This is the upper right surface of a target drone's tailless wing, 150 a year. With x outward from the centre line and y forward, the leading edge runs from y 875 at the centre to 446 at x 996, and the trailing edge from 45 to 185. The surface peaks a quarter chord back, 62 mm above the chord plane at the centre and 20 mm at the tip. It is carried by spanwise webs every 35 mm, but every 46 mm behind the hatch, where the last stands 57 mm ahead of the trailing edge, and meets the lower skin at both edges. At the centre line it meets the left half across a 0.15 mm glue line, and a glass tape 38 mm wide, glued under both, joins them. It must leave free the engine bay (x below 78, y above 790), a control surface outboard of x 107 that hinges 101 mm ahead of the trailing edge, half of a hexagonal hatch frame, 133 wide and 144 long, centred at y 274, and a 6 mm switch bush at x 34, y 724. At 6 g it carries 1.2 N/mm spanwise, and sun may warm it 20 K above the frame.

A double-tapered curved shell at 150 a year suits sheet formed over one inexpensive tool. ASA stands sun and rain, and white paint keeps it cooler.

The sheet is 0.8 mm. At 6 g it sees 1.2 / 0.8 = 1.5 MPa, and I estimate 3 MPa more from the sun. Glued between webs at 35 mm it should buckle near 7 MPa, which a loaded wing must confirm. Behind the hatch, at 46 mm, that falls to 7 × (35 / 46)² = 4 MPa. The skin there lies at most 16 mm above the chord plane, so the load adds only some 1.5 × 16 / 62 = 0.4 MPa to the sun's 3: it should hold, but with less to spare. The weakest bay is the last, 50 mm from web to glue bead: it should buckle near 7 × (35 / 50)² = 3.4 MPa and sees some 3.2. That is too close for estimates, so the frame needs one more web midway, at y 77, with a breathing hole.

All openings are routed after forming, with 3.5 mm inside corners at the engine bay and the control surface. The hatch opening leaves 0.4 mm round its frame, and the bush hole is 6.4 mm. Ahead of the control surface the skin stops 1.2 mm before the hinge line, so the moving edge has room. At the fixed tail the last 7 mm run level, so the two skins' inner faces don't close on each other and 1.4 mm remain for a bead of glue.

CAD program (CadQuery, mm):

```python
"""Upper skin right."""

import math
import cadquery as cq

HALF_SPAN = 1000
ROOT_LE, ROOT_TE = 875, 45  # leading and trailing edge on the centre line
TIP_LE, TIP_TE = 444, 186
UPPER_POLES = ((0, 0), (0, 4.6), (11, 10), (33, 8.4), (48, 5.2), (60, 4))
POLE_SHIFTS = ((1.1, 0), (1.1, 0.5), (0.3, 1), (0, 1), (0, 1), (0, 1))  # aft and inward, for each millimetre of wall
WEDGE = 0.1  # slope of the flat rear faces
SKIN = 0.8
BOND = 0.15  # glue line
SKIN_END, SKIN_FRONT = 996, 839
SEAM, TAIL_LAND = BOND / 2, 7  # half the glue line between the skins; at the tail they end level, on a bead of glue
NOTCH_HALF = 78  # the nose is cut back to the firewall under the cowl
TRIM_R = 3.5  # routed inside corners
FIREWALL_Y = 790
FIXED_TAIL_HALF = 107
HINGE_V = 101
HINGE_GAP = 2.4
HATCH_Y, HATCH_L, HATCH_W, HATCH_END_W = 274, 147, 136, 89
LID_R = 5
LID_PROUD = 0.3
LID_LAP = 1.5
COLLAR_PLAY = 0.4
PIN_AT = (34, 724)
PIN_BUSH_D = 6
TE_SWEEP = math.atan2(TIP_TE - ROOT_TE, HALF_SPAN)
LE_SWEEP = math.atan2(ROOT_LE - TIP_LE, HALF_SPAN)


def leading(x):
    return ROOT_LE - x * math.tan(LE_SWEEP)


def trailing(x):
    return ROOT_TE + x * math.tan(TE_SWEEP)


def hinge_y(x, v):
    return trailing(x) + v / math.cos(TE_SWEEP)


def poles(x, inset):
    """Poles (y, z) of the section's curve on the top, inset below the outer surface."""
    scale = (leading(x) - trailing(x)) / 100
    return [(leading(x) - back * scale - inset * aft, high * scale + SKIN * (high > 0) - inset * inward)
            for (back, high), (aft, inward) in zip(UPPER_POLES, POLE_SHIFTS)]


def shrunk(corners, by):
    """The corners of an anticlockwise outline whose sides have moved in."""
    points, moved = [cq.Vector(*c) for c in corners], []
    for before, here, after in zip(points[-1:] + points, points, points[1:] + points[:1]):
        first, second = (cq.Vector(0, 0, 1).cross(side).normalized() for side in (here - before, after - here))
        corner = here + (first + second) * (by / (1 + first.dot(second)))
        moved.append((corner.x, corner.y))
    return moved


HEXAGON = [(way * x / 2, way * y / 2) for way in (1, -1) for x, y in ((HATCH_END_W, -HATCH_L), (HATCH_W, 0), (HATCH_END_W, HATCH_L))]


def opening(corners):
    """Plan corners of the hole in the skin for the hatch frame's collar."""
    tilt = math.atan(WEDGE)
    return [(x, HATCH_Y + y * math.cos(tilt) + (LID_PROUD + SKIN / 2) * math.sin(tilt))
            for x, y in shrunk(corners, LID_LAP - COLLAR_PLAY)]


def cutter(corners, radius):
    return cq.Workplane("XY").polyline(corners).close().extrude(100, both=True).edges("|Z").fillet(radius)


def section(x):
    outer, inner = ([(nose[0], SEAM), *rest] for nose, *rest in (poles(x, inset) for inset in (0, SKIN)))
    tail = trailing(x)
    low = TAIL_LAND * WEDGE
    return (
        cq.Workplane("YZ", origin=(x, 0, 0))
        .bezier(outer)
        .lineTo(tail + TAIL_LAND, low + SKIN)
        .lineTo(tail, low + SKIN)
        .lineTo(tail, low)
        .lineTo(tail + TAIL_LAND, low)
        .lineTo(*inner[-1])
        .bezier(inner[::-1])
        .close()
        .val()
    )


edge_v, far = HINGE_V + HINGE_GAP / 2, HALF_SPAN + 20
notch = cutter([(-NOTCH_HALF, FIREWALL_Y), (NOTCH_HALF, FIREWALL_Y), (NOTCH_HALF, ROOT_LE + 20), (-NOTCH_HALF, ROOT_LE + 20)], TRIM_R)
elevon = cutter([(FIXED_TAIL_HALF, 0), (far, 0), (far, hinge_y(far, edge_v)), (FIXED_TAIL_HALF, hinge_y(FIXED_TAIL_HALF, edge_v))], TRIM_R)
hatch = cutter(opening(HEXAGON), LID_R - LID_LAP + COLLAR_PLAY)
pin = cq.Workplane("XY").center(*PIN_AT).circle((PIN_BUSH_D + 0.4) / 2).extrude(100, both=True)
front = (
    cq.Workplane("XY")
    .box(HALF_SPAN, ROOT_LE - SKIN_FRONT, 200, centered=(True, False, True))
    .translate((0, SKIN_FRONT, 0))
)

result = (
    cq.Workplane(obj=cq.Solid.makeLoft([section(SEAM), section(SKIN_END)], True))
    .cut(notch)
    .cut(elevon)
    .cut(hatch)
    .cut(pin)
    .cut(front)
)
```
